A servo motor's encoder sits behind its rear shield and needs a lid that also carries the signal socket. Measure from the lid's joint plane, rearward, and from the shaft axis.
- Shield: 72 mm pilot reaching 2.7 past the plane; a gasket; four M3 threads, one at 23.5 across and 36 up, the others at quarter turns.
- Encoder: 48 diameter up to 25.1; its plug ends at 33.1. Fifteen 0.9 mm wires need a loop behind it.
- Socket, facing up: flange 38 square, M3 screws on a 30 square, 25 mm sleeve 4 deep, solder cups to 7.5. It seals on a gasket 1 mm thick, to be squeezed to 0.8, and must be earthed through the lid.
- Length available: 49.2, which keeps the motor's body at 185.
- Dust and coolant jets, IP65.
- Yearly need: 20,000.

A cup with a side opening suits die casting with one slide, in A380, and the metal also earths the socket. The cup is 49.2 long with walls of about 3 and an end of 2.5. That leaves 13.6 mm behind the plug for the wire loop.

The mouth is turned to 72 for 3.5 mm, so the lid centres on the shield. A foot 6.7 thick spreads the load of the four screws over the gasket. The lid is painted and the gasket insulates it, so toothed washers under the screw heads must bite through to the metal and carry the earth to the shield.

The slide forms the hollow of a boss about 40 square. The hollow is 34 square but leaves a post in each corner, and the M3 threads end blind in these, so no screw opens a leak. Bare lands 5 across stand 0.8 above the milled seat. They reach through the gasket, stop its squeeze and touch the socket's flange. Fins along the flanks and underneath draw in the same direction as the cup.

The part in CadQuery (millimetres):

```python
"""Encoder cover. The joint plane is z = 0; z points rearward along the shaft axis, and y up toward the socket."""

from math import cos, hypot, radians, sin, tan
import cadquery as cq

BODY_L = 185
FLANGE_T = 12
HOUSING_L = 111
SHIELD_T = 12
REAR_AT = FLANGE_T + HOUSING_L
STOCK = 0.5
DRAFT = 1.2
LEAD_IN = 0.5
GASKET_GAP = 0.8
SOCKET_LAND_D = 5
COVER_PILOT_D = 72
COVER_PILOT_H = 3.5
COVER_AT = REAR_AT + SHIELD_T + GASKET_GAP
COVER_L, COVER_D, COVER_END_T, COVER_R = BODY_L - COVER_AT, 77.4, 2.5, 2
FOOT_T, FOOT_REACH, FOOT_FIN_SIDE, FOOT_LUG_SIDE = 6.7, 40.8, 26, 28.3
COVER_SCREW = (23.5, 36)
FIN_FIRST, FIN_PITCH, FINS, FIN_T, FIN_REACH, FIN_DRAFT = 8.4, 5.3, 4, 2.8, 40.5, 0.8
BOSS_W, BOSS_L, BOSS_TOP = 40.4, 40.4, 51.5
WELL_W, WELL_CORNER, WELL_FLOOR = 34, 11.2, 24  # the hollow under each socket
SOCKET_PITCH = 30
TAP_DRILL = {2.5: 2.05, 3: 2.5, 4: 3.3, 5: 4.2, 6: 5}
PITCH = {2.5: 0.45, 3: 0.5, 4: 0.7, 5: 0.8, 6: 1}
CLEARANCE = {2.5: 2.9, 3: 3.4, 4: 4.5}
SOCKET_THREAD = 7
UNDER_TAP, DRILL_POINT = 2.5, 140  # pitches drilled beyond a blind thread


def polar(r, angle):
    return r * cos(radians(angle)), r * sin(radians(angle))


def turned(point, angle):
    (x, y), (c, s) = point, polar(1, angle)
    return x * c - y * s, x * s + y * c


def lean(height, angle=DRAFT):
    return height * tan(radians(angle))


QUARTERS = (0, 90, 180, 270)
COVER_HOLES = [turned(COVER_SCREW, q) for q in QUARTERS]
SOCKET_HOLES = [turned((SOCKET_PITCH / 2, SOCKET_PITCH / 2), q) for q in QUARTERS]


def revolved(points):
    """(radius, z) points, revolved about z."""
    return cq.Workplane("XZ").polyline(points).close().revolve(360, (0, 0, 0), (0, 1, 0))


def drilled_depth(size, thread):
    return thread + UNDER_TAP * PITCH[size]


def tapped_hole(size, thread):
    """A blind tapped hole that runs from z = 0 down."""
    r, depth = TAP_DRILL[size] / 2, drilled_depth(size, thread)
    tip = depth + r / tan(radians(DRILL_POINT / 2))
    return revolved([(0, 0), (size / 2, 0), (size / 2, -thread), (r, -thread), (r, -depth), (0, -tip)])


def well_outline(grow=0.0):
    """The hollow under a socket: a square that leaves a post in each corner for the socket's screws."""
    a, c = WELL_W / 2 + grow, WELL_CORNER + grow
    points = [turned(p, q) for q in QUARTERS for p in [(a, c), (c, c), (c, a)]]
    wire = cq.Wire.makePolygon([cq.Vector(x, y, 0) for x, y in points], close=True)
    wire = wire.fillet2D(1.2 + grow, [v for v in wire.Vertices() if hypot(v.X, v.Y) > a])
    return wire.fillet2D(3 - grow, [v for v in wire.Vertices() if hypot(v.X, v.Y) < a])


COVER_SEAT_L = COVER_PILOT_H
COVER_BORE = [(COVER_PILOT_D / 2 + LEAD_IN, 0), (COVER_PILOT_D / 2, LEAD_IN), (COVER_PILOT_D / 2, COVER_SEAT_L)]
BOSS_PLANE = cq.Plane(origin=(0, BOSS_TOP, BOSS_L / 2), xDir=(0, 0, 1), normal=(0, 1, 0))
BOSS_STOCK = 0.3 + lean(BOSS_L + STOCK, FIN_DRAFT)


def cover_foot():
    """The cover's foot: four arms, each with the lug for a screw at one corner."""
    outline = cq.Sketch().rect(FOOT_LUG_SIDE + FOOT_FIN_SIDE, FOOT_REACH).vertices().fillet(1.5)
    arm = (
        cq.Workplane("XY", origin=((FOOT_LUG_SIDE - FOOT_FIN_SIDE) / 2, FOOT_REACH / 2, -STOCK))
        .placeSketch(outline)
        .extrude(FOOT_T + STOCK, taper=2)
    )
    foot = arm
    for quarter in QUARTERS[1:]:
        foot = foot.union(arm.rotate((0, 0, 0), (0, 0, 1), quarter))
    return foot


def cover_hollow():
    """The inside of the cup, as the die's core forms it."""
    r, end = COVER_PILOT_D / 2 - 0.4, COVER_L - COVER_END_T
    hollow = revolved([(0, -STOCK), (r, -STOCK), (r - lean(end, 1.5), end), (0, end)])
    return hollow.faces(">Z").edges().fillet(COVER_R)


def cover_well():
    """The hollow of the socket's boss, as the die's slide forms it."""
    depth = BOSS_TOP - WELL_FLOOR
    mouth = cq.Location(BOSS_PLANE) * cq.Location((0, 0, 2 * BOSS_STOCK))
    floor = mouth * cq.Location((0, 0, -depth))
    well = cq.Solid.makeLoft([well_outline().moved(mouth), well_outline(-lean(depth, 1.8)).moved(floor)], True)
    return cq.Workplane(obj=well)


def encoder_cover_casting():
    """The die casting, with stock on its mouth and on the socket's seat."""
    fins = [side * (FIN_FIRST + k * FIN_PITCH) for side in (-1, 1) for k in range(FINS - (side > 0))]
    casting = revolved([(0, -STOCK), (COVER_D / 2, -STOCK), (COVER_D / 2 - lean(COVER_L), COVER_L), (0, COVER_L)])
    casting = casting.faces(">Z").edges().fillet(COVER_R).union(cover_foot())
    for quarter in QUARTERS:  # fins; those underneath repeat the sides
        row = fins if quarter else [min(fins)]
        casting = casting.union(
            cq.Workplane("XY", origin=(0, 0, FOOT_T - 1))
            .pushPoints([(x, FIN_REACH - 14 / 2) for x in row])
            .rect(FIN_T, 14)
            .extrude(BOSS_L - FOOT_T + 1, taper=FIN_DRAFT)
            .rotate((0, 0, 0), (0, 0, 1), quarter)
        )
    boss_h = BOSS_TOP - WELL_FLOOR
    boss = (
        cq.Workplane("XY", origin=(0, BOSS_TOP + BOSS_STOCK - boss_h / 2, -STOCK))
        .rect(BOSS_W, boss_h)
        .extrude(BOSS_L + STOCK, taper=FIN_DRAFT)
    )
    return casting.union(boss).cut(cover_hollow()).cut(cover_well())


# the mouth and the socket's seat, machined flat
machined = cq.Workplane("XY", origin=(0, BOSS_TOP - 100, 0)).box(100, 100, 100, centered=(True, False, False))
cover = encoder_cover_casting().intersect(machined)
cover = cover.cut(revolved([(0, 0), *COVER_BORE, (0, COVER_SEAT_L)]))
cover = cover.cut(cq.Workplane("XY").pushPoints(COVER_HOLES).circle(CLEARANCE[3] / 2).extrude(FOOT_T))

lands = cq.Workplane(BOSS_PLANE).pushPoints(SOCKET_HOLES).circle(SOCKET_LAND_D / 2).extrude(GASKET_GAP)
socket_tap = tapped_hole(3, SOCKET_THREAD).val()
taps = (
    cq.Workplane(BOSS_PLANE)
    .workplane(offset=GASKET_GAP)
    .pushPoints(SOCKET_HOLES)
    .eachpoint(lambda loc: socket_tap.moved(loc), True)
)
cover = cover.union(lands).cut(taps)

result = cover
```
